Job: steady a 55 ml glue syringe on a robot's head. The barrel is polypropylene, 25.4 mm across, with a wider flange at its top. It comes in from above and is turned into a lock at its lower end, which carries its weight. This part only stops it from swaying when the head starts and stops at 3 m/s² and the air hose tugs.

The barrel's axis stands 20 mm in front of a flat plate 48 mm wide. The plate has countersunk holes for M3 screws from behind, 18 mm to each side of the axis and 5 mm below the plate's top edge. That edge is 72.5 mm above the barrel's lower tip; another 102 mm of barrel stands free above it. Operators change barrels several times a shift, from the front, with one hand tool at most. Glue gets everywhere. We build 300 machines a year.

Because the barrel always enters from above, the clamp can be a closed ring; a hinged or split one would add joints for glue to fill. I mill it from 6061-T6, 10 mm high, so that its top is flush with the plate's.

The bore is 25.6 mm, 0.1 mm clear all round, so the barrel turns freely into its lock. One M4 screw from the front then presses it against the back of the bore. The front wall is 6.2 mm thick there, one and a half diameters of thread. The load is small, so the screw needs only a light touch, which also spares the plastic.

The body is as wide as the plate, 48 mm, which gives the two M3 threads solid metal beside the bore. The front corners are cut away at a slant.

CAD program (CadQuery, mm):

```python
"""Syringe clamp."""

import cadquery as cq

PITCH = {3: 0.5, 4: 0.7, 5: 0.8, 6: 1, 8: 1.25}
CORE = {3: 2.5, 4: 3.3, 5: 4.2, 6: 5, 8: 6.8}


def both(a):
    return (-a, a)


NEEDLE_AHEAD = 26
HOLDER_PLATE_T = 6
HOLDER_PLATE_W = 48
HOLDER_FACE = NEEDLE_AHEAD - HOLDER_PLATE_T
RING_T = 10
RING_FRONT = -19
RING_SCREW_XS = both(18)
BARREL_D = 25.4


def symmetric(half):
    return half + [(-x, y) for x, y in reversed(half) if x]


w = HOLDER_PLATE_W / 2
screws = [(x, 0) for x in RING_SCREW_XS]

ring = (
    cq.Workplane("XY")
    .polyline(symmetric([(w - 6, RING_FRONT), (w, RING_FRONT + 10), (w, HOLDER_FACE)]))
    .close()
    .moveTo(0, 0)
    .circle((BARREL_D + 0.2) / 2)
    .extrude(RING_T)
)

ring = (
    ring.copyWorkplane(cq.Workplane("XZ", origin=(0, HOLDER_FACE, RING_T / 2)))
    .pushPoints(screws)
    .circle(3 / 2)
    .cutBlind(7)
    .pushPoints(screws)
    .circle(CORE[3] / 2)
    .cutBlind(7 + 3 * PITCH[3])
)

# pinch screw
ring = (
    ring.copyWorkplane(cq.Workplane("XZ", origin=(0, RING_FRONT, RING_T / 2)))
    .circle(4 / 2)
    .cutBlind(-10)
)

result = ring
```
